A heat sink in a bench instrument is cooled by a fan at the back. The duct between them must make the fan draw its air through the fins. In mm: x back from the housing seam, y from the middle, z up from the bench.

- With the sink raised for work, its fins end at x = 149 and fill y = ±64, z = 101 to 137.
- The fan fills x = 336.5 to 374.5, z = 18 to 138, 120 wide.
- Side walls at y = ±105 and a base at z = 17 already exist. The base has holes at x = 163, y = ±70.
- The rear panel, face x = 374.5, has holes at y = ±70, z = 151.
- A drawer passes above, down to z = 143.5.
- The drawer's push latch sits on the duct at z = 141, with M3 screws at x = 333, y = ±17. It takes a push of 20 N towards the rear.
- 1,200 a year; room air.

Walls, base and rear panel already form most of a channel, so only a roof and a front are missing. One strip of 2 mm galvanised steel, 209 mm wide, supplies both with three folds. It leaves 0.5 mm at each wall.

The roof's top is at z = 141, the latch's seat. That leaves 1 mm over the fan and 2.5 mm under the drawer. The latch's 20 N runs along the sheet, its stiff direction, and into the rear panel.

The front drops to the base 2 mm behind the raised sink. Its window, 128 x 32 mm, matches the fin channel in width and starts level with the fins' lower ends. It stops at z = 133, 4 mm below the roof's bend and 6 mm below the roof's underside. The usual distance from the underside is 7 mm, 2.5 thicknesses plus the inside radius, so the fold may bow the window's long upper edge a little. That does no harm, as only air passes there.

At the back the lip turns up, because the fan fills the space below. Lip and foot carry pressed-in M4 nuts, so the screws go in from outside the rear panel and from under the base.

The part in build123d (millimetres):

```python
"""Air duct."""

from math import radians, tan
from build123d import *

TOP = 490
BOTTOM = 12
COVER_L, COVER_T, SEAM = 378, 1.5, 0.5
SHEET = 2
LEG = 20
BASE_Z = 15
DECK_Z = 260
BAY_Y = 105
FLANGE_Y = 117
DUCT_X = 151
DUCT_Z = 141
WELL_X = 85
TRAY_X1 = 320
BED_Z = 60
BED_T = 8
LIFT = 24
BUSH_FLANGE = 3
CARRIAGE_T = 6
SINK_H = 44
SINK_FOOT = 4
SINK_SIDE = 68
BEAM_Z = 360
OPTIC_X0 = 33
OPTIC_X1 = 209
MIRROR_T = 6
MIRROR_PAD_T = 2
FRESNEL_L = 120
FRESNEL_T = 2
WHEEL_Y = 84
CUBE_MID = 15
MOUNT_T = 11
CLIP_T = 0.5
LEVER_PIVOT = (22, -27.5)
LEVER_W = 10
LEVER_SWING = 15
REAR_X, MID_Z, DECK_TOP = COVER_L - COVER_T - SHEET, (TOP + BOTTOM) / 2, DECK_Z + SHEET
CARRIAGE_Z = BED_Z + BED_T + BUSH_FLANGE
SINK_TOP = CARRIAGE_Z + CARRIAGE_T + SINK_H
LAMP_Y = WHEEL_Y - CUBE_MID
BACK, FRONT, LEFT, RIGHT, UP, DOWN = (1, 0, 0), (-1, 0, 0), (0, 1, 0), (0, -1, 0), (0, 0, 1), (0, 0, -1)
STAND, CUT, BOTH = (Align.CENTER, Align.CENTER, Align.MIN), Mode.SUBTRACT, (-1, 1)


def facing(way, *points):
    return [Plane(p, x_dir=LEFT if way[0] else BACK, z_dir=way).location for p in points]


def grid(place, dx, dy, nx=2, ny=2):
    return [place * Pos(dx * (i - (nx - 1) / 2), dy * (j - (ny - 1) / 2)) for i in range(nx) for j in range(ny)]


def behind(screws, clamped=SHEET):
    """Where screws come out of the sheet to which they clamp so thick a piece."""
    return [p * Pos(0, 0, -clamped - SHEET) * FLIP for p in screws]


FLIP = Rot(180, 0, 0)
AT_FRESNEL = Pos(WELL_X, 0, DECK_TOP)
AT_CATCH = Pos(TRAY_X1, 0, DUCT_Z)
AT_CONVERTER = Pos(115, -100, DECK_TOP)
AT_MOUNT = Plane((OPTIC_X0, LAMP_Y, BEAM_Z), RIGHT, FRONT).location
AT_LEVER = Pos(*LEVER_PIVOT, MOUNT_T)
AT_SLOPE = Pos(WELL_X, 0, BEAM_Z) * Rot(45, 0, 0)
BASE_SCREWS = grid(Pos(COVER_L / 2, 0, BASE_Z) * FLIP, 115, 2 * FLANGE_Y, 3)
DECK_SCREWS = grid(Pos(COVER_L / 2, 0, DECK_TOP), 155, 2 * FLANGE_Y, 3)
FRONT_SCREWS = facing(FRONT, *[(0, s * FLANGE_Y, z) for s in BOTH for z in (45, 232)])
REAR_SCREWS = facing(BACK, *[(REAR_X + SHEET, s * FLANGE_Y, z) for s in BOTH for z in (45, 232)], *[(REAR_X + SHEET, s * 70, DUCT_Z + 10) for s in BOTH])
DUCT_SCREWS = grid(Pos(DUCT_X + 12, 0, BASE_Z) * FLIP, 0, 140, 1)
COVER_SCREWS = grid(*facing(BACK, (COVER_L, 0, MID_Z)), 320, 266)
OPTIC_SCREWS = grid(Pos((OPTIC_X0 + OPTIC_X1) / 2, 20, DECK_TOP + SHEET), OPTIC_X1 - OPTIC_X0 + 44, 110)
HOOD_SCREWS = grid(AT_SLOPE * Pos((OPTIC_X0 + OPTIC_X1) / 2 - WELL_X, -10, MIRROR_T + MIRROR_PAD_T + SHEET), OPTIC_X1 - OPTIC_X0 + 18, 100)
CATCH_SCREWS = grid(Pos(13, 0, 2), 0, 34, 1)
CONVERTER_SCREWS = grid(Pos(0, 0, 2), 86, 0, 2, 1)
FRAME_SCREWS = grid(Pos(0, 0, FRESNEL_T + 2), 0, FRESNEL_L + 12, 1)
MOUNT_SCREWS = [AT_LEVER * Rot(0, 0, a) * Pos(x, -LEVER_W / 2 - 3.5, CLIP_T) for x, a in ((-24, 0), (12, -LEVER_SWING))]
NUTS = {
    **{wall: behind([p for p in BASE_SCREWS + DECK_SCREWS + FRONT_SCREWS + REAR_SCREWS if s * p.position.Y > BAY_Y]) for s, wall in zip(BOTH, ("Right wall", "Left wall"))},
    "Air duct": behind(DUCT_SCREWS + REAR_SCREWS[4:]),
    "Deck": behind(OPTIC_SCREWS + [AT_CONVERTER * p for p in CONVERTER_SCREWS]) + behind([AT_FRESNEL * p for p in FRAME_SCREWS], FRESNEL_T + 2),
    "Rear panel": behind(COVER_SCREWS, COVER_T),
    "Optics housing": behind(HOOD_SCREWS) + behind([AT_MOUNT * p for p in MOUNT_SCREWS], CLIP_T + MOUNT_T),
}
CATCH_NUTS = behind([AT_CATCH * p for p in CATCH_SCREWS])


def slab(x0, x1, y0, y1, z0, z1, mode=Mode.ADD):
    with Locations(((x0 + x1) / 2, (y0 + y1) / 2, (z0 + z1) / 2)):
        Box(abs(x1 - x0), abs(y1 - y0), abs(z1 - z0), mode=mode)


def pad(w, l, z0, z1, r=0, draft=0, at=(Pos(),), mode=Mode.ADD):
    """A rectangle at z0, extruded to z1; draft narrows it on the way."""
    with BuildPart() as one:
        with BuildSketch(Plane((0, 0, z0), BACK, UP if z1 > z0 else DOWN)):
            RectangleRounded(w, l, r) if r else Rectangle(w, l)
        extrude(amount=abs(z1 - z0), taper=draft)
    add([p * one.part for p in at], mode=mode)


def peg(d, z0, z1, draft=0, at=(Pos(),), mode=Mode.ADD):
    """A circle at z0, extruded to z1; draft narrows it on the way."""
    h = abs(z1 - z0)
    with Locations(*[p * Pos(0, 0, z0) * (Pos() if z1 > z0 else FLIP) for p in at]):
        Cone(d / 2, d / 2 - h * tan(radians(draft)), h, align=STAND, mode=mode) if draft else Cylinder(d / 2, h, align=STAND, mode=mode)


def holes(d, places, depth=7):
    peg(d, 0, -depth, at=places, mode=CUT)


def flange(middle, out, up, length, leg=LEG, t=SHEET):
    """Folds an edge at a radius of one thickness; a fold shorter than the edge gets a relief at each end. middle lies on the outer corner."""
    plane = Plane(middle, out, Vector(out).cross(Vector(up)))
    pad(3 * t, t, -length / 2 - t, length / 2 + t, at=[plane.location * Pos(-1.5 * t, t / 2)], mode=CUT)
    with BuildSketch(plane) as section:
        Polygon((-3 * t, 0), (0, 0), (0, leg), (-t, leg), (-t, t), (-3 * t, t), align=None)
        fillet(section.vertices().sort_by_distance((0, 0))[0], 2 * t)
        fillet(section.vertices().sort_by_distance((-t, t))[0], t)
    extrude(section.sketch, length / 2, both=True)


w = 2 * (BAY_Y - SEAM)
with BuildPart() as duct:
    slab(DUCT_X, REAR_X, -w / 2, w / 2, DUCT_Z - SHEET, DUCT_Z)
    flange((DUCT_X, 0, DUCT_Z), FRONT, DOWN, w, DUCT_Z - BASE_Z - SHEET)
    flange((DUCT_X, 0, BASE_Z + SHEET), DOWN, BACK, w)
    flange((REAR_X, 0, DUCT_Z - SHEET), BACK, UP, w)
    pad(2 * (SINK_SIDE - SINK_FOOT), 32, 0, SHEET, 2, at=facing(BACK, (DUCT_X, 0, SINK_TOP + LIFT - SINK_H + 16)), mode=CUT)  # faces the raised fins
    holes(5.4, NUTS["Air duct"])
    holes(4.2, CATCH_NUTS)

result = duct.part
```
